This part seals the round foot of a hand-cranked juicer to a smooth worktop and must hold it down with at least 250 N once its middle is pulled up by 4.4 mm. Taking the flat underside of the stand's foot ring as datum (103 mm inside, 112.6 mm outside, 3.5 mm high), it has to stay on that ring when the juicer is carried, and grip a steel lifter: a disc 60 mm across and 1.9 mm thick, its lower face 1.3 mm above the datum, with four 6 mm holes on a 44 mm circle and a 20 × 1.9 mm stem rising from its centre. A return spring of 23 mm outside diameter presses on the part 4.5 mm above the datum, the lifter pulls with up to 360 N, juice and washing-up water get on it, the worktop patch is 130 mm across, and 100,000 are needed a year.

The part must stretch, seal and hold steel, so it is NBR, compression moulded and cured over the lifter. The rubber covers the disc by 1.3 mm on both faces and 2 mm at the edge, and runs through its four holes.

Under the middle is a dish 2.5 mm high holding about 12.4 ml. Lifting by 4.4 mm adds 21.8 ml, so 12.4 / 34.2 = 0.36 bar is left. A vacuum of 0.64 bar on an effective 4,950 mm² pulls with about 317 N, above the 250 N asked.

The web round the thick middle is about 2.5 mm thick, so that it can flex. Outside it a groove takes the foot ring. Its lip is moulded 110.2 mm inside, 2 % under the ring, and grips by stretch. The pad is 117 mm across.

The part in CadQuery (millimetres):

```python
"""Suction pad. Z = 0 is its underside on the worktop; the foot ring's flat underside, the brief's datum, is at z = 2.5."""

import cadquery as cq

WALL = 2.5
PAD_R, PAD_T, PAD_RIM = 58.5, 2.5, 4.2
PAD_LIP_R = 55.1  # as moulded: 2 % under the stand's flange, over which it is stretched
PAD_BOSS_R, PAD_BOSS_Z = 32, 7  # thick middle round the lifter's disc
DISH_R, DISH_H = 46, 2.5  # the air under this dish lets the vacuum rise with the stroke, to 0.6 bar
LIFTER_R, LIFTER_T, LIFTER_Z = 30, 1.9, 3.8
KEY_HOLE_D, KEY_HOLES, KEY_HOLE_R = 6, 4, 22  # the rubber keys through them
STEM_W = 20
SKIRT_R = 54


def outline(*corners):
    """A face within corners (u, v) or (u, v, radius)."""
    points = [c[:2] for c in corners]
    sketch = cq.Sketch().polygon(points + points[:1])
    for c in corners:
        if len(c) > 2:
            corner = cq.selectors.NearestToPointSelector((c[0], c[1], 0))
            sketch = sketch.reset().vertices(corner).fillet(c[2])
    return sketch.reset()


def turned(*corners):
    """A body of revolution: corners (r, z) about Z."""
    return cq.Workplane("XZ").placeSketch(outline(*corners)).revolve(360, (0, 0, 0), (0, 1, 0))


def make_lifter_disc():
    return (
        cq.Workplane("XY", origin=(0, 0, LIFTER_Z))
        .circle(LIFTER_R)
        .polarArray(KEY_HOLE_R, 45, 360, KEY_HOLES)
        .circle(KEY_HOLE_D / 2)
        .extrude(LIFTER_T)
    )


def make_lifter():
    """The stem's foot, from the disc to just above the pad."""
    foot = LIFTER_Z + LIFTER_T
    return cq.Workplane("XY", origin=(0, 0, foot)).rect(STEM_W, LIFTER_T).extrude(PAD_BOSS_Z + 1 - foot)


def pad_body():
    inner = SKIRT_R - WALL - 0.3
    under = [(0, DISH_H), (PAD_BOSS_R + 1, DISH_H, 10), (DISH_R, 0, 10), (PAD_R, 0, 0.5)]
    rim = [
        (PAD_R, PAD_RIM, 0.8),
        (PAD_LIP_R, PAD_RIM),
        (PAD_LIP_R, PAD_T),
        (inner, PAD_T),
        (inner, PAD_RIM, 0.5),
        (inner - 1.5, PAD_RIM, 0.5),
        (inner - 2.2, PAD_T, 1),
    ]
    top = [
        (DISH_R, PAD_T, 10),
        (PAD_BOSS_R + 2, DISH_H + PAD_T, 2),
        (PAD_BOSS_R, PAD_BOSS_Z, 2),
        (0, PAD_BOSS_Z),
    ]
    return turned(*under, *rim, *top)


result = pad_body().cut(make_lifter_disc()).cut(make_lifter())
```
